One of two side plates joins a lifting arm's elbow housing to the arm and its parallel link. From the arm's pin (x forward, z up), this plate takes that 24.98 mm pin at (0, 0), and at (0, 160) a bearing housing with a 51.95 mm spigot and four M5 screws on a 62 mm circle.

The housing's flat side has M8 threads at x = 86, z = −20, 20, 60 and 98; tie bars have theirs at (85, 140) and (30, 112). Keys 8 × 32 mm stand 3 mm out of the housing: upright at (99, −16) and (99, 90), level at (91, 40). Outside, screw heads must lie flush. The arm's pin loads the plate with 11 kN up or down. At the end of the fold a 28 mm rubber buffer strikes its outer face at x = 2, z = −53 to −37, with 6 kN; a disc turns below z = −55. Make 200 a year.

The pin's 11 kN acts about 0.1 m from the housing, so the joint sees 1.1 kN m in the plate's plane as well as the shear. I don't leave that to the screws' friction. The two upright keys, 106 mm apart, take the moment with about 10 kN each, and the level key takes the shear. The level key presses hardest: 11 kN on some 24 × 2.7 mm of flank, inside its chamfer, is about 170 MPa, under the 235 of the steel.

The plate is 12.7 mm S235, laser-cut, then drilled, bored and milled, and zinc-plated. The keyways are 3.3 mm deep and 0.5 mm longer than the keys, so only their flanks bear. Six M8 screws, countersunk outside, just hold the plate on.

Ends of 38 mm radius surround both pivots. A toe reaches down to z = −52 to meet the buffer and stays 3 mm above the disc. It is 28 mm wide at its foot, like the buffer.

CAD program (CadQuery, mm):

```python
"""Far elbow cheek, drawn flat: x is forward, y is the brief's z, the outer face lies on z = 0 and the housing's side on z = 12.7."""

from math import asin, atan2, cos, degrees, hypot, radians, sin
import cadquery as cq

T13 = 12.7
CLEAR = {8: 9}
SINK = 2.24  # a countersunk head is so many diameters across, ISO 10642
LINK_GAP = 160  # the link's pins stand so far above the arm's
SMALL_BORE = 25
LINK_HOUSING_PILOT, LINK_HOUSING_SCREW, LINK_HOUSING_PCD = 52, 5, 62
ELBOW_R = 38
ELBOW_FRONT = 110
ELBOW_TOP = 150
ELBOW_SCREW_X = 86
ELBOW_SCREW_Z = (-20, 20, 60, 98)
TIE_BAR_AT = ((85, 140), (30, 112))
TOE = ((-28, -24), (-12, -52), (16, -52), (40, -ELBOW_R))  # under each cheek; the elbow's buffer meets it
CHEEK_KEY_WIDE, CHEEK_KEY_LONG, CHEEK_KEY_HUB, KEY_END_PLAY = 8, 32, 3.3, 0.5  # parallel key DIN 6885 A
UPRIGHT_KEY_X, UPRIGHT_KEY_Z = 99, (-16, 90)  # two keys take the moment off each cheek's screws
LEVEL_KEY_AT = (91, 40)  # and a third the shear


def polar(r, angle):
    return r * cos(radians(angle)), r * sin(radians(angle))


ELBOW_SCREWS = [(ELBOW_SCREW_X, z) for z in ELBOW_SCREW_Z] + list(TIE_BAR_AT)

waist = ((LINK_GAP / 2) ** 2 - ELBOW_R ** 2) / (2 * ELBOW_R)  # touches both round ends and the line of the pins
slope = degrees(atan2(ELBOW_TOP - LINK_GAP, ELBOW_FRONT)) + 90 - degrees(asin(ELBOW_R / hypot(ELBOW_FRONT, ELBOW_TOP - LINK_GAP)))
x, y = polar(ELBOW_R, slope)
# where the waist meets the lower round end
touch_x, touch_y = polar(ELBOW_R, degrees(atan2(LINK_GAP / 2, -waist)))

cheek = (
    cq.Workplane("XY")
    .moveTo(0, -ELBOW_R)
    .lineTo(ELBOW_FRONT, -ELBOW_R)
    .lineTo(ELBOW_FRONT, ELBOW_TOP)
    .lineTo(x, LINK_GAP + y)
    .threePointArc((-ELBOW_R, LINK_GAP), (touch_x, LINK_GAP - touch_y))
    .threePointArc((0, LINK_GAP / 2), (touch_x, touch_y))
    .threePointArc((-ELBOW_R, 0), (0, -ELBOW_R))
    .close()
    .extrude(T13)
)
toe = cq.Workplane("XY").polyline([*TOE, (0, 0)]).close().extrude(T13)
cheek = cheek.union(toe)

# the two pins' bores and the link housing's screws
cheek = cheek.faces(">Z").workplane(origin=(0, 0, 0)).hole(SMALL_BORE)
cheek = cheek.faces(">Z").workplane(origin=(0, LINK_GAP, 0)).hole(LINK_HOUSING_PILOT)
cheek = (
    cheek.faces(">Z").workplane(origin=(0, LINK_GAP, 0))
    .polarArray(LINK_HOUSING_PCD / 2, 0, 360, 4)
    .hole(LINK_HOUSING_SCREW)
)

# countersunk on the underside, where the workplane's y points down
underside = cq.Plane(origin=(0, 0, 0), xDir=(1, 0, 0), normal=(0, 0, -1))
cheek = (
    cheek.copyWorkplane(cq.Workplane(underside))
    .pushPoints([(x, -z) for x, z in ELBOW_SCREWS])
    .cskHole(CLEAR[8], round(SINK * 8, 2), 90)
)

# keyways in the housing's side
cheek = (
    cheek.faces(">Z").workplane(origin=(0, 0, 0))
    .pushPoints([(UPRIGHT_KEY_X, z) for z in UPRIGHT_KEY_Z])
    .slot2D(CHEEK_KEY_LONG + KEY_END_PLAY, CHEEK_KEY_WIDE, 90)
    .cutBlind(-CHEEK_KEY_HUB)
)
cheek = (
    cheek.faces(">Z").workplane(origin=(0, 0, 0))
    .pushPoints([LEVEL_KEY_AT])
    .slot2D(CHEEK_KEY_LONG + KEY_END_PLAY, CHEEK_KEY_WIDE)
    .cutBlind(-CHEEK_KEY_HUB)
)

result = cheek
```
